Inside a five-pole 400 V plug, this part holds the pins in place and keeps the poles apart. It is also the floor seen between the pins. z runs from the plug's mouth, with earth toward +y.
- Pins: on a 26.5 mm circle at 72°, four of 5 mm and the earth pin of 7 mm. Their heads are 9.5 mm across, from z = 40 to 56.
- Each head has a terminal screw at z = 51.5, driven from outside, head 5.6 mm across.
- Front shell: ledge at z = 37 in a 51.8 mm seat, and a key at +y, 4 mm wide, reaching in to 24.4 mm from the axis.
- Rear shell: its end ring, 47.6 mm inside, presses at z = 40. Behind that, stay within 23 mm of the axis.
- A plate closes the back at z = 56, held by one 2.9 x 13 thread-forming screw on the axis, with 9.5 mm of it past the plate. The plate's ribs, 2.2 mm wide, reach in to z = 53 midway between the pins.
- Warm from 16 A a pole. 20,000 a year.

Pins that get warm and are pushed daily want a stiff, flame-retardant plastic, so I use PA6 with 30% glass in a flame-retardant V-0 grade, moulded. The plain grade burns.

A disc 51.5 mm across and 3 mm thick fills the gap between ledge and rear ring, and the two shells clamp it by its rim. A notch 4.3 mm wide takes the key. The pin holes are 0.16 mm over the shanks, which puts the pins in place but can't keep them straight: in 3 mm of disc, that play alone would let a tip stray by about 2 mm. The heads keep them straight, with their shoulders flat on the disc and the plate behind them, and the sleeves stop the tip of a slack one at about 1 mm.

Round each head stands a sleeve to z = 56, with a wall of 1.8 mm at the root and 1.4 mm at the end. Bare heads would face each other across 6.1 mm of air, and the sleeves put two walls in between. The sleeves leave about 2.6 mm between them at the back, which lets the 2.2 mm ribs in. Each has a slot 6 mm wide facing outward for the terminal screw.

A 6.2 mm post in the middle, with a pilot hole 12 mm deep, takes the plate's screw.

CAD program (CadQuery, mm):

```python
"""Pin carrier. The black floor of the shroud."""

import math
import cadquery as cq

DRAFT = 0.7  # of bores, bosses and ribs
PILOT = 2.35
BOSS_D = 6.2
SHROUD_L = 37
PIN_CIRCLE = 26.5
PIN_D = 5
EARTH_D = 7
CARRIER_D = 51.5
HEAD_Z = 40
HEAD_END = 56
HEAD_D = 9.5
POLES = {net: 90 - 72 * k for k, net in enumerate(("PE", "L1", "L2", "L3", "N"))}


def lean(height, angle=DRAFT):
    return abs(height) * math.tan(math.radians(angle))


def turned(*points):
    """A solid of revolution about z, from (diameter, z) points."""
    profile = cq.Workplane("XZ").polyline([(d / 2, z) for d, z in points]).close()
    return profile.revolve(360, (0, 0, 0), (0, 1, 0))


def post(d, tip, root):
    """A drafted boss or core pin: d across at z = tip, wider at z = root."""
    return turned((0, tip), (d, tip), (d + 2 * lean(root - tip), root), (0, root))


def pole(net):
    """Frame of a pin: x points outward."""
    return cq.Location((0, 0, 0), (0, 0, 1), POLES[net]) * cq.Location((PIN_CIRCLE / 2, 0, 0))


slot = (
    cq.Workplane("XY", origin=(0, 0, HEAD_Z))
    .center(HEAD_D / 2, 0)
    .rect(HEAD_D, 6)
    .extrude(HEAD_END - HEAD_Z, taper=-DRAFT)
)
sleeve = (  # slotted for the terminal screw's head
    post(HEAD_D + 3.4, HEAD_END, HEAD_Z)
    .cut(post(HEAD_D + 0.2, HEAD_Z, HEAD_END))
    .cut(slot)
)

pins = {net: pole(net).toTuple()[0] for net in POLES}
carrier = (
    cq.Workplane("XY", origin=(0, 0, SHROUD_L))
    .circle(CARRIER_D / 2)
    .pushPoints([pins[net] for net in POLES if net != "PE"])
    .circle(PIN_D / 2 + 0.08)
    .pushPoints([pins["PE"]])
    .circle(EARTH_D / 2 + 0.08)
    .extrude(HEAD_Z - SHROUD_L)
)
carrier = carrier.cut(
    cq.Workplane("XY", origin=(0, CARRIER_D / 2, SHROUD_L))
    .rect(4.3, 3.1)
    .extrude(HEAD_Z - SHROUD_L)
)
for net in POLES:
    carrier = carrier.union(cq.Workplane(obj=sleeve.val().moved(pole(net))))
carrier = carrier.union(post(BOSS_D, HEAD_END, HEAD_Z))
carrier = carrier.cut(post(PILOT - 0.1, HEAD_END - 12, HEAD_END))

result = carrier
```
